An oil cylinder brakes the saw's bow as it sinks. Its rod is your part.

Distances run along the cylinder from its lower pivot. The pin on the bow is at 283 mm with the bow down and at 380 mm with it fully up. The piston, 29 mm tall with its valve, has to stay between the foot at 30 mm and the gland at 168 mm.

The piston's top has an M12 thread, 19 mm deep. The gland has a 20 mm bore with an O-ring and a wiper. The pin is 12 mm in diameter. The fork around it is 21 mm wide and closed 18 mm beyond the pin, and the rod swings 7° in it.

Design for 25 bar under the 50 mm piston, which pushes the rod against the pin. Outside the gland, chips and coolant settle on the rod. One per saw, 400 saws a year.

The length comes first. With the bow up, the distance from piston to pin must be at least 380 - 168 = 212 mm. With the bow down it can be at most 283 - 30 - 29 = 224 mm. I take 215 mm, which leaves 3 mm at the top and 9 mm at the bottom.

The rod is turned from C45, ground, and hard chromed, because it carries grit and coolant to the seals. Its 19.95 mm for the gland's bore is the size over the chrome: for a layer of 0.02 mm it is first ground to 19.91 mm.

The push is 2.5 N/mm² x 1963 mm² = 4.9 kN. Even over the full 380 mm between pivots, Euler's load for a 20 mm rod is about 110 kN. C45 yields at about 305 N/mm² x 314 mm² = 96 kN. With the two so close, the rod buckles below both, by Johnson's formula at 96 x (1 - 96 / (4 x 110)) = 75 kN, which is still 15 times the push. Between the eye's rounded mouths the 12 mm pin bears on 18 mm, and the pressure there is 4900 / (12 x 18) = 23 N/mm².

An M12 stud joins the piston. The rod's shoulder sits on the piston's top, so the push does not pass through the thread. The eye is a 12.1 mm cross hole. The rod ends 13 mm beyond it, and its chamfered corners swing within 16 mm of the pin, inside the fork's 18.

The gland's O-ring and wiper slip on over this end, and sharp mouths on the eye could cut them. Both mouths therefore have a polished 1 mm rounding.

The part in FreeCAD (millimetres):

```python
"""Piston rod.

z = 0 is its shoulder on the piston's top, not the cylinder's lower pivot; z runs toward the pin on the bow, and x along that pin.
"""

import FreeCAD as App
import Part
from FreeCAD import Vector

X = Vector(1, 0, 0)
Y = Vector(0, 1, 0)
Z = Vector(0, 0, 1)
PIVOT_X = 991
PIVOT_Z = 620
FULL_LIFT = 35
CYLINDER_Y, CYLINDER_FOOT, CYLINDER_PIN = 482, (818, 595), (825, 878)
GLAND_Z = 168
ROD_D = 20


def swung(angle):
    return App.Placement(Vector(PIVOT_X, 0, PIVOT_Z), App.Rotation(Y, angle))


def cylinder_pin(angle):
    return swung(angle).multVec(Vector(CYLINDER_PIN[0] - PIVOT_X, CYLINDER_Y, CYLINDER_PIN[1] - PIVOT_Z))


CYLINDER_BASE = Vector(CYLINDER_FOOT[0], CYLINDER_Y, CYLINDER_FOOT[1])
ROD_L = round((cylinder_pin(FULL_LIFT) - CYLINDER_BASE).Length - GLAND_Z) + 3


def turned(profile):
    """Corners (r, z) revolved about the z axis."""
    corners = [Vector(r, 0, z) for r, z in profile]
    face = Part.Face(Part.makePolygon(corners + corners[:1]))
    return face.revolve(Vector(0, 0, 0), Z, 360)


def stepped(start, steps, lead=0.5):
    """A shaft along z from start; each step is (diameter, where it ends); both ends have a lead-in."""
    profile, z = [(0, start), (steps[0][0] / 2 - lead, start)], start + lead
    for d, end in steps:
        profile, z = profile + [(d / 2, z), (d / 2, end)], end
    return turned(profile[:-1] + [(d / 2, z - lead), (d / 2 - lead, z), (0, z)])


eye = True

piston_rod = stepped(-18, [(12, -3), (9.4, 0), (ROD_D - 0.05, ROD_L + 13)], 1)
if eye:
    piston_rod.rotate(Vector(0, 0, 0), Z, 90)  # keeps the seam of the turned surface out of the eye's mouths
    piston_rod = piston_rod.cut(Part.makeCylinder(12.1 / 2, 20, Vector(-10, 0, ROD_L), X))
    mouths = [edge for edge in piston_rod.Edges if abs(edge.CenterOfMass.x) > 1]  # all other edges centre on x = 0
    piston_rod = piston_rod.makeFillet(1, mouths)  # polished: the gland's O-ring and wiper slip on over them

result = piston_rod
Part.show(result)
```
